This is the fixed track of a miniature ball guide. Two carriages run along it and come off at either end. Heights are from the bed, widths from the rail's centre plane.

- Bed seat: 24 mm wide, 180 mm long; side shoulder 3 mm high with a fillet up to 0.4 mm.
- Fixing: five ISO 4762 M4 screws, pitch 40 mm, centred along the seat; heads below the top.
- Balls: 2.381 mm, centres at ±12.2 mm and 6.5 mm high, to be touched at 50° above and below horizontal, up to 507 N at each contact (5590 N sideways on a carriage's top, 14 mm high: 334 N from the push, shared by 13 balls, and 173 N from the tilt).
- Two 0.6 mm wires on each carriage run at ±10.45 mm, 6.5 mm high, and must not touch.
- Carriage channel: 24.5 mm wide, roof 8.9 mm high.
- Rubber wipers and balls must enter from the ends unharmed.
- Humid air, light oil.
- 50,000 a year.

The small, heavily loaded ball contacts need hard steel, and the humid air needs stainless, so I choose 440C at 58 HRC. One section throughout lets drawn bar be sawn, drilled, hardened and then ground.

At 24 × 8.5 mm the rail clears the channel by 0.25 mm a side and 0.4 mm above. Each groove is a pointed arch of 1.24 mm radius, which touches the ball at two points. The 50° contacts lie about midway between the wire slot and the rail's edge. The slot is 0.85 mm wide and reaches in to 9.9 mm from centre, leaving 0.125 mm above and below the wire and 0.25 mm behind it.

Counterbores 8 mm wide and 4.5 mm deep sink the 4 mm screw heads by 0.5 mm. The 0.5 mm foot chamfer clears the bed's fillet. Grooves and slots are countersunk at both ends to lead balls and wipers in.

CAD program (CadQuery, mm):

```python
"""Rail."""

import cadquery as cq
from math import cos, radians, sin, sqrt, tan

RAIL_L, RAIL_W, RAIL_H = 180, 24, 8.5
RAIL_CHAMFER, FOOT_CHAMFER, EDGE_BREAK = 0.4, 0.5, 0.3
BOLTS, BOLT_PITCH, CBORE_D = 5, 40, 8
BOLT_D, CBORE_DEPTH, CBORE_FILLET = 4.5, 4.5, 0.5
BALL_Z = 6.5
BALL_D, BALL_Y = 2.381, 12.2  # 3/32 inch balls, picked from grades of +-0.015 to suit the gauged rail and body, for zero preload
GROOVE_R, CONTACT = 1.24, 50  # Gothic arch with four-point contact, midway between the wire slot and the rail's edge
FLARE, FLARE_ANGLE = 0.5, 60  # the rail's raceways and wire slots are countersunk at both ends, to lead balls and seals in
ARCH_Y, ARCH_Z = ((GROOVE_R - BALL_D / 2) * part(radians(CONTACT)) for part in (cos, sin))
SLOT_W, SLOT_Y = 0.85, 9.9
SLOT_AXIS = SLOT_Y + SLOT_W / 2
FLARES = [(BALL_Y, BALL_D / 2 + FLARE), (SLOT_AXIS, SLOT_W / 2 + FLARE)]  # place and radius at the rail's end


def gothic_arch(stock):
    """The rail's raceway: two arcs that meet in a point."""
    r = GROOVE_R - stock
    tip, crest = sqrt(r**2 - ARCH_Z**2), r - ARCH_Z
    return (
        cq.Workplane()
        .moveTo(-tip, 0)
        .threePointArc((0, crest), (tip, 0))
        .threePointArc((0, -crest), (-tip, 0))
        .close()
        .val()
    )


def rail_section(stock=0):
    """The rail's section; stock is what grinding takes off its flats and raceways, and half of it off the slots."""
    side, bottom, top = RAIL_W / 2 + stock, -stock, RAIL_H + stock
    foot_chamfer, top_chamfer = FOOT_CHAMFER + 2 * stock, RAIL_CHAMFER + 2 * stock
    half = [
        (side - foot_chamfer, bottom),
        (side, bottom + foot_chamfer),
        (side, top - top_chamfer),
        (side - top_chamfer, top),
    ]
    outline = half + [(-y, z) for y, z in reversed(half)]
    return (
        cq.Sketch()
        .polygon(outline + outline[:1])
        .push([(-BALL_Y - ARCH_Y, BALL_Z), (BALL_Y + ARCH_Y, BALL_Z)])
        .face(gothic_arch(stock), mode="s")
        .reset()
        .push([(-BALL_Y, BALL_Z), (BALL_Y, BALL_Z)])
        .slot(2 * (BALL_Y - SLOT_AXIS), SLOT_W - stock, mode="s")
        .reset()
    )


rail = cq.Workplane("YZ").placeSketch(rail_section()).extrude(RAIL_L / 2, both=True)

# Lead-in for seals and balls at both ends
side_view = (
    cq.Workplane()
    .box(RAIL_L, 2 * RAIL_W, RAIL_H, centered=(True, True, False))
    .edges("|Y and >Z")
    .chamfer(EDGE_BREAK)
)
plan = (
    cq.Workplane()
    .box(RAIL_L, RAIL_W, RAIL_H, centered=(True, True, False))
    .edges("|Z")
    .chamfer(EDGE_BREAK)
)
rail = rail.intersect(side_view).intersect(plan)
for y, r in FLARES:
    flares = (
        cq.Workplane("XY", origin=(RAIL_L / 2, y, BALL_Z))
        .polyline([(0, 0), (0, r), (-r / tan(radians(FLARE_ANGLE / 2)), 0)])
        .close()
        .revolve(360, (0, 0), (1, 0))
        .mirror("XZ", union=True)
        .mirror("YZ", union=True)
    )
    rail = rail.cut(flares)

# Bolt holes
rail = (
    rail.faces(">Z")
    .workplane(origin=(0, 0, RAIL_H))
    .rarray(BOLT_PITCH, 1, BOLTS, 1)
    .cboreHole(BOLT_D, CBORE_D, CBORE_DEPTH)
    .faces(">Z")
    .edges("%CIRCLE")
    .chamfer(EDGE_BREAK)
)
rail = (
    rail.edges("%CIRCLE")
    .filter(lambda e: abs(e.Center().z - (RAIL_H - CBORE_DEPTH)) < 0.01 and abs(e.radius() - CBORE_D / 2) < 0.01)
    .fillet(CBORE_FILLET)
)

result = rail
```
